A track drive's large gear runs in grease inside a robot's hull and needs its half of the gear case; 600 are needed a year. Take the gear's axis and the hull plate's inner face as datum. The gear is 84 mm in diameter, and its end screw reaches 40.3 mm from the plate. On one side, 22 mm from the axis, stands the end face of a motor bracket: 44 mm high, with an opening 92 mm wide and 38 mm high, 12 mm side walls and a 6 mm top wall. The plate has three M4 threads 54 mm from the axis, one opposite the bracket and one at each side. The case carries no load, but must keep grease in and grit out.

Nothing pushes on this cover, so it only has to enclose the gear and seal on two flat faces. It is a half-round pot, 92 mm inside, which clears the gear by 4 mm and runs straight into the bracket's opening.

The walls and floor are 2.5 mm. The outside is 44 mm high, level with the bracket, and the inside 41.5 mm, which clears the screw head by 1.2 mm. The cut edges land on the bracket's thicker walls, where sealant closes the joint.

Three round ears, 5 mm thick, take the M4 screws outside the pot, so no screw hole opens into the grease.

At 600 a year I print it in PA12 powder. That needs no mould, and milling would turn most of a block into chips.

CAD program (CadQuery, mm):

```python
"""Gear cover. The gear's axis is z, and the motor bracket lies toward +x.
The hull plate's inner face is at z = -8; the cover stands on it toward -z."""

from math import cos, radians, sin
import cadquery as cq

MOTOR_Z = -52
BRACKET_X = (22, 90)
GEAR_ROOM, GEAR_COVER_WALL, GEAR_COVER_CIRCLE = 92, 2.5, 108
SIDE_T = 8


def polar(radius, angle):
    return radius * cos(radians(angle)), radius * sin(radians(angle))


GEAR_COVER_HOLES = [polar(GEAR_COVER_CIRCLE / 2, angle) for angle in (90, 180, 270)]


def pot(diameter, floor):
    radius = diameter / 2
    return (
        cq.Workplane("XY", origin=(0, 0, floor))
        .moveTo(BRACKET_X[0], radius)
        .lineTo(0, radius)
        .threePointArc((-radius, 0), (0, -radius))
        .lineTo(BRACKET_X[0], -radius)
        .close()
        .extrude(-SIDE_T - floor)
    )


def boss(diameter, z0, z1, at):
    return (
        cq.Workplane("XY", origin=(0, 0, z0))
        .pushPoints(at)
        .circle(diameter / 2)
        .extrude(z1 - z0)
    )


cover = (
    pot(GEAR_ROOM + 2 * GEAR_COVER_WALL, MOTOR_Z)
    .union(boss(14, -SIDE_T - 5, -SIDE_T, GEAR_COVER_HOLES))
    .cut(pot(GEAR_ROOM, MOTOR_Z + GEAR_COVER_WALL))
    .cut(boss(4.5, -SIDE_T - 5, -SIDE_T, GEAR_COVER_HOLES))
)

result = cover
```
